A cup worn in bed catches urine and stool in a bowl of two halves, joined for good on the middle plane. This is the right half. x runs from the cup's rear, z from its underside.

- Left half: a 1 x 1 mm recess along the wetted walls.
- Waste pipe: 25 across, 21.5 bore, on z = 22, ending at x = 150.
- Spray drum: 18 across, 10 wide, on 8 mm journals at (167.5, 45.5), each with a 5.5 x 1.5 O-ring 10 out. Its gearbox seats 14 out, screwed at (160, 35) and (162, 63.5).
- Air duct: 17 x 24, on z = 80, ending at x = 154.
- Air valve: 21 across, on z = 104.5, seated at x = 168.
- Air flap's pin: 2 mm, at (178.6, 83.3).
- Stool sensor: 17 x 8, at (204, 24).
- Electrodes: 3 mm, upright through the floor; two on the middle plane at x = 160 and 170, two 5 out at x = 216 and 230.
- Sole plate: 3 mm thick, 67 wide, glued on from below from x = 169 to 285.
- Urine tube for men: stands on the bowl's open top, at z = 122. Its guides reach down inside to z = 86; one, 22 wide, hangs in front of the air valve.
- Housing: screwed on at (145, 23), (207, 38) and (189, 75).
- Soft ring round the opening: snaps on, peels off.

The wearer lies on the cup's front end. Room between the thighs is 90 wide, narrower above. 500 a year.

Pipe, duct and valve enter from behind, the drum lies across, and the bowl opens forward. Split on the middle plane, nearly all these rooms open sideways, so the half can be moulded in ABS. The bowl's walls are 2 mm. The flange round its opening is up to 3.4 mm thick, and the tongue in front is solid round its hollow, up to 8 mm, where it cools slowly and may sink. A 1 mm tongue along the wetted walls fills the other half's recess and is welded there.

Inside, the whole bowl is 56 mm wide low down and 36 mm at the top, where the thighs close in. Its floor is lowest in the middle, at z = 11.5, level with the bottom of the 21 mm drain, so no step holds liquid back.

The drum gets 0.6 mm of room round its rim and 0.2 mm at each end. Its journal runs in a boss that reaches out to the gearbox's seat.

Round the opening the bowl's wall stands 3.5 mm forward as a lip, with a 0.7 mm bead for the soft ring. In front, a tongue runs on to x = 327, thins to its tip and is rounded there, so that the wearer does not lie on an edge. The tip's round alone would leave the upper edge of the outer side, 40 mm out, square under the wearer from x = 272 to 309, which can cause a sore. So this edge is rounded by 3 mm too. Its round runs on back along the flange and fades out by z = 51, where the cup is narrower; if it ended at x = 272, it would leave a sharp step there. The left half's designer is asked for the same round on that side.

The model, in CadQuery:

```python
"""Right bowl."""

import math
import cadquery as cq

SIDE = "XZ"  # sketches in x and z; heights run toward -y
END = "YZ"  # sketches in y and z; heights run toward +x
FAR = 1000  # past any piece


def tan(degrees):
    return math.tan(math.radians(degrees))


def outline(corners, grow=0.0, on="XY", height=0.0):
    """A closed outline through corners (x, y) or (x, y, radius), moved outward by grow."""
    points = [cq.Vector(c[0], c[1]) for c in corners]
    hand = math.copysign(1, sum(a.x * b.y - b.x * a.y for a, b in zip(points, points[1:] + points[:1])))
    bends = []
    for k, point in enumerate(points):
        before, after = (point - points[k - 1]).normalized(), (points[(k + 1) % len(points)] - point).normalized()
        turn = math.atan2(before.cross(after).z, before.dot(after))
        out = cq.Vector(before.y + after.y, -before.x - after.x).normalized() * hand
        point = point + out * (grow / math.cos(turn / 2))
        convex = math.copysign(1, turn * hand)
        radius = max(corners[k][2] + grow * convex, 0.3) if len(corners[k]) > 2 and corners[k][2] else 0
        leg = radius * math.tan(abs(turn) / 2)
        bends.append((point - before * leg, point - out * (convex * radius * (1 / math.cos(turn / 2) - 1)), point + after * leg))
    here = bends[0][0]
    sketch = cq.Workplane(on).workplane(offset=height).moveTo(here.x, here.y)
    for start, middle, end in bends:
        if (start - here).Length > 1e-6:
            sketch = sketch.lineTo(start.x, start.y)
        if (end - start).Length > 1e-6:
            sketch = sketch.threePointArc((middle.x, middle.y), (end.x, end.y))
        here = end
    return sketch.close()


def rect(x0, x1, y0, y1, radius=0):
    return [(x0, y0, radius), (x1, y0, radius), (x1, y1, radius), (x0, y1, radius)]


def centred(x, y, length, width, radius=0):
    return rect(x - length / 2, x + length / 2, y - width / 2, y + width / 2, radius)


def loft(outlines):
    return cq.Workplane(obj=cq.Solid.makeLoft([o.val() for o in outlines], True))


def prism(corners, h0, h1, draft=0.0, grow=0.0, on="XY"):
    """An outline extruded from height h0 to h1 over a plane; it narrows toward h1 by the draft."""
    first = outline(corners, grow, on, h0)
    if not draft:
        return first.extrude(h1 - h0)
    return loft([first, outline(corners, grow - abs(h1 - h0) * tan(draft), on, h1)])


def rods(places, d, h0, h1, draft=0.0, on="XY"):
    """Rounds of diameter d at height h0; they narrow toward h1 by the draft."""
    base = cq.Plane.named(on)
    length = abs(h1 - h0)
    if draft:
        rod = cq.Solid.makeCone(d / 2, d / 2 - length * tan(draft), length)
    else:
        rod = cq.Solid.makeCylinder(d / 2, length)
    planes = [cq.Plane(base.toWorldCoords((x, y, h0)), base.xDir, base.zDir * math.copysign(1, h1 - h0)) for x, y in places]
    return cq.Workplane("XY").newObject([rod.moved(plane.location) for plane in planes])


def turned(corners, plane):
    """A half section (radius, height) revolved about the plane's normal."""
    solid = outline(corners, on="XZ").revolve(360, (0, 0, 0), (0, 1, 0))
    return cq.Workplane(obj=solid.val().moved(plane.location))


def under(curve):
    """All that lies below a side-view curve."""
    return prism([(curve[0][0], -FAR), *curve, (curve[-1][0], -FAR)], -FAR, FAR, on=SIDE)


DRAFT, FINE_DRAFT = 1, 0.6
PILOT_22 = 1.7
PILOT_29 = 2.3
CUP_WALL, CUP_SOLE, CUP_TOP, CUP_TIP = 2, 3, 158, 327
CUP_LOW, CUP_HIGH = 40, 27  # half widths below and above the waist
CUP_WAIST = (41, 84)
CUP_SECTION = [(0, CUP_SOLE), (CUP_LOW, CUP_SOLE + 0.5, 8), (CUP_LOW, CUP_WAIST[0], 30), (CUP_HIGH, CUP_WAIST[1], 40), (CUP_HIGH, CUP_TOP - 0.35, 9), (0, CUP_TOP)]
BASIN_SECTION = [(0, 11.5), (28, 13, 12), (28, CUP_WAIST[0], 25), (18, CUP_WAIST[1], 40), (18, 170), (0, 170)]
BASIN_BACK, BASIN_LIP, BASIN_TOP = 178, 266, 122
BASIN_PLAN = [(BASIN_BACK, 0), (BASIN_BACK + 1, -31, 9), (BASIN_LIP, -31, 30), (BASIN_LIP + 0.5, 0), (BASIN_LIP, 31, 30), (BASIN_BACK + 1, 31, 9)]
CUP_FACE = [(194, 200), (194, 64.6, 90), (244, 18.5, 85), (340, 7.4)]  # the J on which the cushion lies
FLANGE_BACK = 3.4
LIP_HEIGHT = 3.5
LIP_BEAD, LIP_NECK = 0.7, 1.7  # the bead round the lip's outside, over which the cushion snaps, and the room under it
WELD_STEP = 1  # the bowl's halves are welded in a step that runs along every wetted wall
TONGUE_ROOT, TONGUE_BLEND = 272, 3
BOWL_SCREWS, BOWL_PILOT = [(145, 23), (207, 38), (189, 75)], 5.8
DRAIN_Z, DRAIN_D, DRAIN_BORE, DRAIN_MOUTH, DRAIN_SOCKET = 22, 25, 21, 24.6, (138, 150)
AIR_Z, AIR_MOUTH, AIR_HALF, AIR_END = 80, (60, 81), 7, 146
AIR_WAY = [(BASIN_BACK + 3, AIR_MOUTH[0] - 1.2), (BASIN_BACK + 3, AIR_MOUTH[1] - 1.2), (158, AIR_Z + 10.5, 6), (AIR_END - 4, AIR_Z + 10.5), (AIR_END - 4, AIR_Z - 10.5), (156, AIR_Z - 10.5, 6)]
AIR_SOCKET = (AIR_END + 8.2, 1.8)  # where the duct's nose ends, and its wall
BREAKER_X, BREAKER_Z, BREAKER_BORE = 168, 104.5, 21  # the vacuum breaker's socket in the bowl's back, high over any liquid
BREAKER_NICHE, BREAKER_NICHE_HALF = [(BASIN_BACK - 4, 92.5), (BASIN_BACK + 3, 88), (BASIN_BACK + 3, 117), (BASIN_BACK - 4, 116.6)], 15.5  # its air goes round the urine tube's guide
FLAP_AT = (BASIN_BACK + 0.6, 83.3)
FLAP_PIN = 2
FLAP_HALF = 8
SENSOR_AT, SENSOR, SENSOR_SEAT = (204, 24), (17, 8, 3), 30.2
DRAIN_ELECTRODES, FLOOR_ELECTRODES, ELECTRODE_HOLE = [(160, 0), (170, 0)], [(216, -5), (230, -5)], 3.1
NOZZLE_AT, NOZZLE_D, NOZZLE_WIDTH, JOURNAL_D = (167.5, 45.5), 18, 10, 8
SHIELD = [(NOZZLE_AT[0], 6.2, 7.5, 7.5, 1), (NOZZLE_AT[0] + 5.5, 6.2, 8.8, 9.2, 2.5), (BASIN_BACK + 1.5, 8.4, 10.5, 11.5, 5)]  # the flare round the nozzle: x, half width, depth under and over its axis, corners
JOURNAL_LEAD = 6.5
GEAR_CASE_Y = (14, 16, 25, 26.5)
GEAR_CASE_SCREWS = [(160, 35), (162, 63.5)]


def whole(half):
    return half + [(-c[0], *c[1:]) for c in reversed(half[1:-1])]


def cup_half_width(z):
    share = min(max((z - CUP_WAIST[0]) / (CUP_WAIST[1] - CUP_WAIST[0]), 0), 1)
    return CUP_LOW + share * (CUP_HIGH - CUP_LOW)


def behind_face(grow, draft):
    """All that lies behind and below the cup's J, moved forward by grow."""
    return prism([(-60, -40), (-60, 200), *CUP_FACE, (340, -40)], -1, 45, draft, grow, SIDE)


def rounded_face():
    """All that lies behind the J, with its edge at the cup's side rounded for the wearer, in steps of 18 degrees."""
    start = CUP_LOW + 0.05 - TONGUE_BLEND  # the round ends just past the cup's side
    rows = [(-1, 0)] + [(start + TONGUE_BLEND * math.sin(math.radians(a)), TONGUE_BLEND * (1 - math.cos(math.radians(a)))) for a in range(0, 91, 18)]
    return loft([outline([(-60, -40), (-60, 200), *CUP_FACE, (340, -40)], -(h + 1) * tan(DRAFT) - inset, SIDE, h) for h, inset in rows])


def behind_flange():
    return behind_face(-FLANGE_BACK, -FINE_DRAFT).intersect(prism(rect(-70, TONGUE_ROOT, -50, 210), -1, 45, -FINE_DRAFT, on=SIDE))


def right_side():
    return prism(rect(-100, 400, -50, 300), 0, 100, on=SIDE)


def basin(grow=0.0):
    return prism(whole(BASIN_SECTION), 160, 280, 0, grow, END).intersect(prism(BASIN_PLAN, 0, 180, 0, grow))


def bowl_ways(grow=0.0):
    """Discharge channel, air way, the nozzle's shield and the vacuum breaker's way, as the rooms inside them."""
    z = NOZZLE_AT[1]
    r, socket = DRAIN_BORE / 2 + grow, DRAIN_D / 2 + 0.1 + grow
    drain = turned(
        [(0, DRAIN_SOCKET[0] - 3), (socket, DRAIN_SOCKET[0] - 3), (socket, DRAIN_SOCKET[1] + grow), (r, DRAIN_SOCKET[1] + 0.2 + grow), (r, BASIN_BACK + 1.5), (0, BASIN_BACK + 1.5)],
        cq.Plane((0, 0, DRAIN_Z), (0, 1, 0), (1, 0, 0)),
    )
    flare = loft([outline(whole([(0, z - down), (half, z - down + 0.15, corner), (half, z + up - 0.15, corner), (0, z + up)]), grow, END, at_x)
                  for at_x, half, down, up, corner in SHIELD])
    mouth = rods([(0, DRAIN_Z)], DRAIN_MOUTH + 2 * grow, BASIN_BACK + 1, BASIN_BACK - 2, 35, END).intersect(
        prism(rect(-20, 20, DRAIN_Z - 8 - grow, 50), 170, 190, on=END))
    end, wall = AIR_SOCKET
    nose = prism(rect(AIR_END - 4, end, AIR_WAY[4][1] - wall, AIR_WAY[3][1] + wall), -1, AIR_HALF + wall + grow, DRAFT, grow, SIDE)
    return (
        cq.Workplane("XY")
        .newObject([drain.val()])
        .add(mouth)
        .add(nose)
        .add(prism(AIR_WAY, -1, AIR_HALF + grow, DRAFT, grow, SIDE))
        .add(rods([NOZZLE_AT], NOZZLE_D + 1.2 + 2 * grow, -1, NOZZLE_WIDTH / 2 + 0.2 + grow, DRAFT, SIDE))
        .add(flare)
        .add(prism(BREAKER_NICHE, -1, BREAKER_NICHE_HALF + grow, DRAFT, grow, SIDE))
        .add(rods([(0, BREAKER_Z)], BREAKER_BORE + 2 * grow, BREAKER_X, BASIN_BACK - 3, on=END))
    )


def parting_step(solid):
    """The solid's faces in the parting plane, raised by the weld's step."""
    steps = [cq.Solid.extrudeLinear(face, cq.Vector(0, WELD_STEP, 0)) for face in solid.faces(">Y").vals()]
    return cq.Workplane(obj=cq.Compound.makeCompound(steps))


def weld_tongue(half):
    """What the right half adds to fill the left one's rebate."""
    rooms = basin(WELD_STEP).union(bowl_ways(WELD_STEP)).intersect(right_side())
    return parting_step(half).intersect(parting_step(rooms))


def tongue_hollow():
    return prism([(TONGUE_ROOT + 2.6, 5.4), (306, 5.4), (306, 8.6), (TONGUE_ROOT + 2.6, 10.2)], -1, 34, FINE_DRAFT, on=SIDE)


def tailbone_hollow():
    return turned([(0, -4), (45, 0), (45, 60), (0, 60)], cq.Plane((TONGUE_ROOT + 3, 0, 57.3), (0, 1, 0), (1, 0, -tan(3.6))))


tongue_plan = [(150, -43), (CUP_TIP - 6, -43, 26), (CUP_TIP + 1, 0, 110), (CUP_TIP - 6, 43, 26), (150, 43)]
journal = GEAR_CASE_Y[0]

half = prism(whole(CUP_SECTION), 170, CUP_TIP + 5, on=END)  # flange and tongue
half = half.intersect(rounded_face().intersect(prism(tongue_plan, 0, BASIN_TOP - 0.01)))
tip = prism(tongue_plan, 0, 60).intersect(under([(140, CUP_FACE[2][1] + 12.1), (340, CUP_FACE[3][1] + 0.1)]))
tip = tip.faces(">Z").edges("not <X").fillet(TONGUE_BLEND)
half = half.intersect(tip.union(prism(rect(100, TONGUE_ROOT, -50, 50), 0, 200)))
half = half.cut(behind_flange())
half = half.union(basin(CUP_WALL).intersect(behind_face(LIP_HEIGHT, DRAFT)))  # its wall stands forward as the cushion's lip
half = half.union(basin(CUP_WALL + LIP_BEAD).intersect(behind_face(LIP_HEIGHT, DRAFT)).cut(behind_face(LIP_NECK, 0)))
half = half.union(bowl_ways(CUP_WALL))
half = half.union(prism(centred(*SENSOR_AT, SENSOR[0] + 4, SENSOR[1] + 4, 4), SENSOR_SEAT - 7, SENSOR_SEAT, DRAFT, on=SIDE))
half = half.union(rods([NOZZLE_AT], 12, 0, journal, FINE_DRAFT, SIDE))
for x, z in BOWL_SCREWS:
    half = half.union(rods([(x, z)], 6 if z > 30 else 5.4, 0, cup_half_width(z) - 4, FINE_DRAFT, SIDE))
half = half.union(rods(GEAR_CASE_SCREWS, 5.8, 0, journal, FINE_DRAFT, SIDE))
half = half.cut(basin().add(bowl_ways()).add(tongue_hollow()).add(tailbone_hollow()))
half = half.intersect(prism([(DRAIN_SOCKET[0], -5), (350, -5), (350, BASIN_TOP), (AIR_END, BASIN_TOP), (AIR_END, 45), (DRAIN_SOCKET[0], 45)], 0, 45, FINE_DRAFT, on=SIDE))
half = half.cut(prism(rect(160, 310, 0, CUP_SOLE + 0.1), 0, 45, -FINE_DRAFT, on=SIDE))  # glue gap over the sole plate
half = half.cut(prism([(303.5, 0), (310.5, 6.2, 2), (330, 5), (330, 0)], -1, 45, -FINE_DRAFT, on=SIDE))  # the tip thins from below
half = half.union(rods([BOWL_SCREWS[2]], 14, 22, 17.8, 44, SIDE).intersect(basin(CUP_WALL / 2)))  # a low mound keeps a full wall under the upper screw
for x, z in BOWL_SCREWS:
    half = half.cut(rods([(x, z)], PILOT_22 + 0.05, cup_half_width(z) - 4, cup_half_width(z) - 4 - BOWL_PILOT, FINE_DRAFT, SIDE))
half = half.cut(rods([NOZZLE_AT], JOURNAL_D + 0.3, journal, 0, 0.55, SIDE))
half = half.cut(rods(GEAR_CASE_SCREWS, PILOT_29 + 0.1, journal, 6.8, FINE_DRAFT, SIDE))
half = half.cut(rods([NOZZLE_AT], JOURNAL_D + 1.7, NOZZLE_WIDTH / 2, JOURNAL_LEAD, 30, SIDE))  # lead-in for the O-ring
half = half.cut(prism(centred(*SENSOR_AT, *SENSOR), 20, 35, on=SIDE))
half = half.cut(rods(DRAIN_ELECTRODES + FLOOR_ELECTRODES, ELECTRODE_HOLE, 5, 14))
half = half.union(rods([FLAP_AT], 4.8, 22, FLAP_HALF + 0.3, FINE_DRAFT, SIDE).intersect(basin(CUP_WALL / 2)))  # the flap's bearing
half = half.cut(rods([FLAP_AT], FLAP_PIN + 0.55, 0, FLAP_HALF + 3.5, FINE_DRAFT, SIDE))
half = half.union(weld_tongue(half))

result = half
```
